We need the closing cap for the spring end of an air cylinder, 3,000 a year. All heights are from its outer face.

The barrel's face is at 11.5 mm, its bore 25 mm, with M2.5 threads at x ±6, y ±15.75 mm for M2.5 × 16 screws, heads sunk. An O-ring 25 × 1 seals the joint. A return spring, 19.5 mm outside and 17.2 mm inside, needs its foot at 1 mm. A polyurethane bumper ring, 22.9 mm outside and 2.5 mm thick with a bead 23.5 × 0.9 mm round its foot, must stay in by itself, its face at 13.8 mm.

With the rod in, a tube 15.2 mm inside comes down to 2.7 mm, and the rod's end inside it to 5 mm. Both may go 0.8 mm further.

The machine needs a centring recess 9 mm across and 2.1 mm deep, and M5 threads at x ±13, y ±13 mm that also pass M4 socket screws, heads sunk. An M5 vent opens on +y. Switches 6.3 × 3.2 mm, inner edges R1, pass on both x sides, up to 4.3 mm below the barrel's 37.5 mm square. The piston presses with up to 412 N at 10 bar.

The spring's foot is at 1 mm but the recess goes in 2.1 mm, so a flat pocket floor would break into it. I let the recess rise into a boss, 10.8 mm across and 2.1 mm high, that stands inside the spring. It keeps 1 mm of metal over the recess. The tube passes round it, and the rod's end stays 1.9 mm above it, or 1.1 mm at the worst.

The cap is milled from 6063-T6 and anodised. The spring's pocket is 20.3 mm across, 0.4 mm a side round the coils. Above it the bumper's seat is 22.7 mm across and 1.7 mm deep, with an undercut of 23.3 × 1 mm at its floor that catches the bead.

The vent is drilled 9.5 mm deep from the side, enough to break into the spring's pocket, so it needs no second hole. The screw pockets are 3 mm deep and run out through the edge, where a closed wall would be only 0.2 mm. Troughs 6.6 × 4.5 mm let the switches by.

CAD program (CadQuery, mm):

```python
"""Rear cap."""

import math
import cadquery as cq

BORE = 25
STROKE = 50
BODY = 37.5  # square
LENGTH = 89  # ISO 21287: 39 + stroke
CORNER_R = 5
EDGE = 0.3  # broken edges
POINT = 140  # drills' point angle
MOUNT_SQUARE = 26
MOUNT_THREAD = 5
MOUNT_SINK_D = 7.5
MOUNT_SINK_DEPTH = 4.5  # takes an M4 socket head
RECESS_D, RECESS_DEPTH = 9, 2.1  # ISO 21287 centring recess in the rear face
TROUGH_WIDTH, TROUGH_DEPTH, TROUGH_R = 6.6, 4.5, 1
SLOT_R = 0.4  # at the troughs' mouths
CAP = 11.5
SPIGOT_D, SPIGOT = BORE - 0.08, 1.5
CAP_HEIGHT = CAP + SPIGOT
GLAND_WIDTH, GLAND_DEPTH = 1.3, 0.75  # of the O-ring's groove: a quarter squeezed
PORT_THREAD, PORT_CORE, PORT_SINK = 5, 4.2, 5.4  # M5 x 0.8 air port
PORT_FROM_END = 6.5
PORT_TAPPED, PORT_DRILLED = 6, 9.5  # the rear port, the vent, runs into the spring's seat
SCREW_CLEAR = 2.9
SCREW_SPAN_X, SCREW_SPAN_Y = 12, 31.5
POCKET_WIDTH, POCKET_DEPTH = 5.6, 3
BARREL = LENGTH - 2 * CAP
FLANGE = 1
GROOVE = 1.5
LAND = 0.8
MAGNET = 2.5
BAND = 4
END_PLAY, RIM = 0.2, 1.2  # in the piston: the play of its magnet and band, and the rim behind them
HALF = FLANGE + GROOVE + LAND
HUB = MAGNET + BAND + END_PLAY
CUP = HUB + RIM
PAD = 1
SEAT_D, SEAT_FLOOR = 20.3, 1  # the spring's pocket, and the floor under it
BOSS_D, BOSS = 10.8, RECESS_DEPTH + SEAT_FLOOR  # covers the centring recess, inside the spring
BUMPER = 2.5
BUMPER_SEAT_D = 22.7  # grips it
UNDERCUT_D, UNDERCUT = 23.3, 1  # takes the bead, at the seat's floor
BUMPER_PROUD = BARREL - 2 * SPIGOT - PAD - HALF - CUP - STROKE
BUMPER_SEAT = BUMPER - BUMPER_PROUD
MOUNTS = [(x * MOUNT_SQUARE / 2, y * MOUNT_SQUARE / 2) for x, y in ((1, 1), (-1, 1), (-1, -1), (1, -1))]
SCREWS = [(x * SCREW_SPAN_X / 2, y * SCREW_SPAN_Y / 2) for x, y in ((1, 1), (-1, 1), (-1, -1), (1, -1))]


def point_length(d):
    return d / 2 / math.tan(math.radians(POINT / 2))


def cylinder(diameter, height, z=0):
    return cq.Workplane("XY", origin=(0, 0, z)).circle(diameter / 2).extrude(height)


def blind_hole(core, drilled, thread, tapped, sink):
    """A drilled hole down from z = 0, with its thread and countersink."""
    return (
        cq.Workplane("XZ")
        .polyline([
            (0, 0),
            (sink / 2, 0),
            (thread / 2, -(sink - thread) / 2),
            (thread / 2, -tapped),
            (core / 2, -tapped),
            (core / 2, -drilled),
            (0, -drilled - point_length(core)),
        ])
        .close()
        .revolve(360, (0, 0), (0, 1))
    )


def block():
    return cq.Workplane("XY").rect(BODY, BODY).extrude(CAP).edges("|Z").fillet(CORNER_R)


def cap_section():
    troughs = (
        cq.Workplane("XY")
        .pushPoints([(-BODY / 2, 0), (BODY / 2, 0)])
        .rect(2 * TROUGH_DEPTH, TROUGH_WIDTH)
        .extrude(CAP)
        .edges("|Z")
        .fillet(TROUGH_R)
    )
    return (
        block()
        .cut(troughs)
        .edges("|Z")
        .filter(lambda e: abs(e.Center().y) < TROUGH_WIDTH and abs(e.Center().x) > BODY / 2 - 0.01)
        .fillet(SLOT_R)
    )


def plain_cap():
    """The cap before its middle is cut: outer face on z = 0, spigot up, port toward +y."""
    pockets = (  # the screws' pockets run out through the edge
        cq.Workplane("XY")
        .rarray(SCREW_SPAN_X, BODY, 2, 2)
        .slot2D(BODY - SCREW_SPAN_Y + POCKET_WIDTH, POCKET_WIDTH, 90)
        .extrude(POCKET_DEPTH)
    )
    port = (
        blind_hole(PORT_CORE, PORT_DRILLED, PORT_THREAD, PORT_TAPPED, PORT_SINK)
        .rotate((0, 0, 0), (1, 0, 0), -90)
        .translate((0, BODY / 2, PORT_FROM_END))
    )
    return (
        block()
        .faces("<Z").edges().chamfer(EDGE)
        .intersect(cap_section())  # the sensor troughs
        # O-ring groove, and the spigot inside it
        .cut(cylinder(BORE + 2 * GLAND_WIDTH, GLAND_DEPTH, CAP - GLAND_DEPTH))
        .union(cylinder(SPIGOT_D, GLAND_DEPTH + SPIGOT, CAP - GLAND_DEPTH))
        .faces(">Z").edges().chamfer(EDGE)
        .faces("<Z").workplane(origin=(0, 0, 0))
        .pushPoints(MOUNTS)
        .cboreHole(MOUNT_THREAD, MOUNT_SINK_D, MOUNT_SINK_DEPTH)
        .faces("<Z").workplane(origin=(0, 0, 0))
        .pushPoints(SCREWS)
        .hole(SCREW_CLEAR)
        .cut(pockets)
        .cut(port)
    )


cap = (
    plain_cap()
    .faces(">Z").workplane(origin=(0, 0, CAP_HEIGHT))
    .cboreHole(SEAT_D, BUMPER_SEAT_D, BUMPER_SEAT, CAP_HEIGHT - SEAT_FLOOR)
    .cut(cylinder(UNDERCUT_D, UNDERCUT, CAP_HEIGHT - BUMPER_SEAT))
    .union(cylinder(BOSS_D, BOSS))
    .cut(cylinder(RECESS_D, RECESS_DEPTH))
    .edges("%CIRCLE")
    .filter(lambda e: abs(2 * e.radius() - SEAT_D) < 0.01)
    .edges(">Z")
    .chamfer(EDGE)
)

result = cap
```
